We need the cover for the top of a floor robot, the face that the customer sees first. It lies on a flat deck; take the deck's surface and centre as datum, with y to the rear.

Round the deck a rim rises 5 mm, starting at 138.5 mm radius. Its front half belongs to the bumper, which moves up to 4 mm rearward when struck and must not touch the cover. The openings that the cover must hide reach out to 132.3 mm radius. Three 3.3 mm holes are free for locating: (0, -125) and (±104, 60).

Five touch keys are sensed through the cover by 10 mm coils that press on its underside at (0, -84), (±28, -60) and (±55, -60). Each has an amber lamp inside, and two amber digits shine at (0, -60). Unlit, nothing below may show. Expect wiping, and scraping under furniture. 50,000 a year.

The cover has to hide a circuit board and still let amber light out, so I mould it in smoked acrylic, which also takes a gloss from a polished tool. Acrylic doesn't conduct, so the keys can sense a finger through it.

A diameter of 268 mm covers the openings by 1.7 mm and leaves a 4.5 mm groove to the rim. The bumper's 4 mm of travel closes that to 0.5 mm at the front, so the disc can't be made much larger. At 3 mm thick, its face lies 2 mm below the rim, so furniture scrapes the rim first. The upper edge has a 1.2 mm chamfer.

Three pegs, 3 mm across and 2 mm long, drop into the deck's holes and centre the disc. They taper by 5 degrees, which helps them find the holes and leave the mould. The rest of the underside is flat, so it can be taped down and the key coils touch it evenly. A shallow 5 mm dish marks the front of the face.

The part in build123d (millimetres):

```python
"""Top disc."""

import math
from build123d import *

DRAFT = 0.6
DISC_R, DISC_T, DISC_EYE, DISC_EYE_D = 134, 3, (0, -107), 5
DISC_PEGS, DISC_PEG_D = ((0, -125), (104, 60), (-104, 60)), 3


def shape(*corners):
    """A polygon; a third number rounds that corner."""
    with BuildSketch() as sketch:
        Polygon(*[c[:2] for c in corners], align=None)
        for x, y, radius in (c for c in corners if len(c) > 2 and c[2]):
            fillet(sketch.vertices().sort_by_distance((x, y, 0))[0], radius)
    return sketch.sketch


def discs(places, d):
    with BuildSketch() as sketch:
        with Locations(*places):
            Circle(d / 2)
    return sketch.sketch


def drafted(sketches, z0, z1, draft=DRAFT, on=Plane.XY):
    """Solids that have the outline at z0 and narrow toward z1 (or spread, with a negative draft)."""
    solids, way = [], math.copysign(1, z1 - z0)
    for sketch in sketches if isinstance(sketches, list) else [sketches]:
        for face in sketch.faces():
            solid = Solid.extrude(face.moved(Pos(0, 0, z0)), (0, 0, z1 - z0))
            if draft:
                sides = [f for f in solid.faces() if abs(f.normal_at().Z) < 0.5]
                solid = solid.draft(sides, Plane((0, 0, z0), z_dir=(0, 0, way)), draft)
            solids.append(solid.moved(on.location))
    return solids


def pad(sketches, z0, z1, draft=DRAFT, on=Plane.XY):
    add(drafted(sketches, z0, z1, draft, on))


def spun(*corners, start=90, arc=360, at=(0, 0, 0)):
    """The solid that a profile of (radius, z) sweeps about z."""
    section = Plane.XZ.rotated((0, 0, start)) * shape(*corners).face()
    return Solid.revolve(section, arc, Axis.Z).moved(Pos(*at))


with BuildPart() as disc:
    pad(discs([(0, 0)], 2 * DISC_R), 0, DISC_T, 0)
    chamfer(disc.edges().group_by(Axis.Z)[-1], 1.2)
    add(spun((0, DISC_T - 0.5), (DISC_EYE_D / 2 - 0.5, DISC_T - 0.5), (DISC_EYE_D / 2, DISC_T), (0, DISC_T), at=(*DISC_EYE, 0)), mode=Mode.SUBTRACT)
    pad(discs(DISC_PEGS, DISC_PEG_D), 0, -2, 5)  # these centre it on the deck

result = disc.part
```
